- Compound gear, second shaft of a greased reduction drive. Heights from the top of the pin's boss, z = 0.
- Fixed steel pin, 2 mm across; its boss is 4.4 mm across and stands 1.55 mm above the floor.
- Opposite thrust face at z = 10.5, 6.2 mm across, with a pocket 4.6 mm across and 0.5 mm deep.
- Driven by a brass pinion: 10 teeth, module 0.5, shift +0.3, at 12 mm, z = -1.35 to 3.15.
- Drives a glass-filled nylon gear: 36 teeth, module 0.6, shift -0.3, at 15 mm, z = 2.45 to 5.45.
- All teeth 20 degrees.
- 1,710 rpm, both ways; 73 mN m in a stall.
- 600,000 a year.

Centre distances give 38 teeth toward the motor and 14 on the driving side. One acetal moulding carries both: it runs quietly on brass and on nylon, and turns on a greased steel pin without a bush.

The large wheel must lie below the next gear, close to the floor, yet the boss stands in its way. So I recess its underside by 1.1 mm and let the boss's top enter. The 2.1 mm bore is then 10.2 mm long, which limits how far the gear tilts, with 0.15 mm of end play each way.

The wheel is 2.5 mm wide and passes the next one by 0.9 mm. The pinion covers that gear's whole 3 mm face. In a stall it carries 73 / 4.2 = 17.4 N before losses, about 17.4 / (3 × 0.6 × 0.3) = 32 MPa at the root. Above it a plain neck, 6.2 mm across, runs up to the thrust face. A disc gate round the bore at that end fills the teeth evenly, and its remnant turns in the pocket.

CAD program (CadQuery, mm):

```python
"""Gear A. The top of the pin's boss, the brief's z = 0, lies at z = -12.45 here; the way up is the same."""

import math
import cadquery as cq


def polar(radius, angle):
    return (radius * math.cos(math.radians(angle)), radius * math.sin(math.radians(angle)))


DRAFT = 1
LEAD_IN = 0.3
INSIDE_R = 0.5
MESH_A = (0.5, 10, 38, -20)
MESH_B = (0.6, 14, 36, -16)
PRESSURE_ANGLE = 20
SHIFT = 0.3  # added on each pinion, taken off each wheel
ROOT_ROUND = 0.25  # of the module
BACKLASH = 0.06  # off each tooth
A_WHEEL = (-13.4, -10.9)
C_WHEEL = (-6.1, -2.1)
HUB_TOP, A_PINION_TOP = C_WHEEL[1], -6.6
SHORT_HUB = (-12.3, HUB_TOP)
GEAR_RIM = 2.7  # modules
THRUST_D = 6.2
GEAR_BORE = 2.1


def turned(profile):
    """A body of revolution about an upright axis, from (radius, z) points."""
    return cq.Workplane("XZ").polyline(profile).close().revolve(360, (0, 0, 0), (0, 1, 0))


def slope(height, draft=DRAFT):
    return abs(height) * math.tan(math.radians(draft))


def post(diameter, start, end):
    """A drafted boss: the diameter holds at z = start."""
    return turned([(0, start), (diameter / 2, start), (diameter / 2 - slope(end - start), end), (0, end)])


def seat(diameter, mouth, foot):
    """A bore with a lead-in at its mouth."""
    r, inward = diameter / 2, math.copysign(LEAD_IN, foot - mouth)
    return turned([(0, mouth), (r + LEAD_IN, mouth), (r, mouth + inward), (r, foot), (0, foot)])


def root_radius(module, teeth, shift):
    return module * (teeth / 2 - 1.25 + shift)


def tip_radius(module, teeth, shift):
    return module * (teeth / 2 + 1 + shift)


def toothed(module, teeth, shift, foot, top):
    """Involute teeth, the first on +X."""
    alpha = math.radians(PRESSURE_ANGLE)
    pitch, root, tip = module * teeth / 2, root_radius(module, teeth, shift), tip_radius(module, teeth, shift)
    base = pitch * math.cos(alpha)
    thickness = module * (math.pi / 2 + 2 * shift * math.tan(alpha)) - BACKLASH

    def half(radius):
        roll = math.acos(min(base / radius, 1))
        return math.degrees(thickness / 2 / pitch + math.tan(alpha) - alpha - math.tan(roll) + roll)

    low, step = max(base, root + ROOT_ROUND * module), 360 / teeth
    flank = [low + (tip - low) * part for part in (0, 0.15, 0.4, 0.7, 1)]
    outline = cq.Workplane("XY", origin=(0, 0, foot))
    for k in range(teeth):
        mid = k * step
        outline = (
            outline.spline([polar(r, mid - half(r)) for r in flank])
            .threePointArc(polar(tip, mid), polar(tip, mid + half(tip)))
            .spline([polar(r, mid + half(r)) for r in reversed(flank)])
            .threePointArc(polar(root, mid + step / 2), polar(low, mid + step - half(low)))
        )
    return outline.close().extrude(top - foot)


def wheel_of(mesh, foot, top):
    return toothed(mesh[0], mesh[2], -SHIFT, foot, top)


def pinion_of(mesh, foot, top):
    return toothed(mesh[0], mesh[1], SHIFT, foot, top)


def dish(mesh, face, floor):
    """The core that recesses a gear wheel's face inside the rim: a full disc, rounded at the floor."""
    outer, lean = root_radius(mesh[0], mesh[2], -SHIFT) - GEAR_RIM * mesh[0], slope(floor - face, 2 * DRAFT)
    core = turned([(0, face), (outer, face), (outer - lean, floor), (0, floor)])
    return core.faces(">Z").edges().fillet(INSIDE_R)


result = (
    wheel_of(MESH_A, *A_WHEEL)
    .union(pinion_of(MESH_B, A_WHEEL[1], A_PINION_TOP))
    .union(post(THRUST_D, A_PINION_TOP, HUB_TOP))
    .cut(dish(MESH_A, A_WHEEL[0], SHORT_HUB[0]))
    .cut(seat(GEAR_BORE, *SHORT_HUB))
)
```
